- Closes the connector box behind a welding robot's base, against spatter and boots. Fitters must lift it off with every cable still plugged in.
- Datum: middle of the box's tray, at its underside.
- The tray is 388 mm wide outside. Each low side wall has two M4 threads, 26 mm up and 50 mm to either side of the middle.
- Its rear panel, with the sockets, stands 90 mm back and is 209.5 mm high.
- Its front wall stands 90 mm ahead and is only 138 mm high. A cable grommet of 64 × 90 mm, with 20 mm corners, passes through at 130 mm height, so the wall holds just its lower half.
- A round drum begins 110 mm ahead.
- The motors' 600 V leads end in the box. Its tray is earthed.
- 400 a year.

The hood has to cover the top, both sides and the upper front, and leave the socket panel alone. One blank of 1.5 mm steel does that with three folds; it is laser-cut, bent and powder-coated.

The sides are 388 mm apart inside, so they lie flat on the tray's walls, and four 4.5 mm holes meet the M4 threads. They reach down to 1 mm above the tray's underside. The top clears the rear panel by 1 mm.

The front flap hangs 91 mm from the top and overlaps the tray's front wall by 17 mm. Its notch, 64 mm wide and open below, forms the upper half of the grommet's window. That is what lets the hood lift straight up past the cables. The flap stands 92 mm ahead of the middle, 18 mm short of the drum. The corners stay open between the folds, so nothing needs welding.

The powder coat alone would part the hood from the tray, and a loose 600 V lead could make it live. So a ring 10 mm across is masked before coating and stays bare, round the rear left hole on the outside. The screw there goes in without thread locker, and earths the hood through the tray. Its 7.6 mm head leaves a bare rim of 1.2 mm, which gets a dab of grease against rust once the screw is tight. The tray's designer is asked to keep the M4 thread behind that hole free of paint.

The model, in CadQuery:

```python
"""Connector hood, drawn upside down: the origin is the middle of its top's outer face, 212 mm above the datum, with X ahead and Z down."""

import math
import cadquery as cq

CLEARANCE = {3: 3.4, 4: 4.5, 5: 5.5, 6: 6.6, 8: 9, 10: 11, 12: 13.5, 16: 17.5, 20: 22}
FOOT_HIGH = 40
DRUM_WINDOW, DRUM_WINDOW_R = (64, 90, 170), 20
BOX_LONG, BOX_WIDE, BOX_HIGH, BOX_THICK = 164, 372, 212, 4
BOX_LID_SCREWS = (-50, 50)


def flange_profile(plane, thick, distance, high):
    """The section of a flange that folds up by 90 degrees at a radius of one thickness, with its bend."""
    c = math.cos(math.radians(45))
    return (
        plane.moveTo(distance, 0)
        .threePointArc((distance + 2 * thick * c, 2 * thick * (1 - c)), (distance + 2 * thick, 2 * thick))
        .lineTo(distance + 2 * thick, 2 * thick + high)
        .lineTo(distance + thick, 2 * thick + high)
        .lineTo(distance + thick, 2 * thick)
        .threePointArc((distance + thick * c, thick * (2 - c)), (distance, thick))
        .close()
    )


LID_SPOTS = [(u, 18) for u in BOX_LID_SCREWS]
HOOD_LONG, HOOD_WIDE = BOX_LONG + 4 * BOX_THICK - 2, BOX_WIDE + 4 * BOX_THICK - 3
t = 1.5

top = cq.Workplane("XY").box(HOOD_LONG, HOOD_WIDE, t, centered=(True, True, False))

# Front flange, with the window open at its edge
window = (
    cq.Workplane("YZ")
    .center(0, 2 * t + BOX_HIGH + FOOT_HIGH - DRUM_WINDOW[2] - 3)
    .rect(*DRUM_WINDOW[:2])
    .extrude(HOOD_LONG)
    .edges("|X")
    .fillet(DRUM_WINDOW_R)
)
front = (
    flange_profile(cq.Workplane("XZ"), t, HOOD_LONG / 2, 88)
    .extrude((HOOD_WIDE - 5) / 2, both=True)
    .edges("|X")
    .fillet(3)
    .cut(window)
)

# Side flanges, flush with the rear edge of the top
side = (
    flange_profile(cq.Workplane("YZ", origin=(-HOOD_LONG / 2, 0, 0)), t, HOOD_WIDE / 2, BOX_HIGH - 4)
    .extrude(HOOD_LONG - 3)
    .edges("|Y")
    .fillet(3)
)

# Round the rear left hole, at -X and -Y, a ring 10 across stays bare of paint on the outside: the screw there earths the hood
screw_holes = (
    cq.Workplane("XZ")
    .pushPoints([(u, 2 * t + BOX_HIGH - 3 - 2 * BOX_THICK - v) for u, v in LID_SPOTS])
    .circle(CLEARANCE[4] / 2)
    .extrude(HOOD_WIDE, both=True)
)

result = top.union(front).union(side).union(side.mirror("XZ")).cut(screw_holes)
```
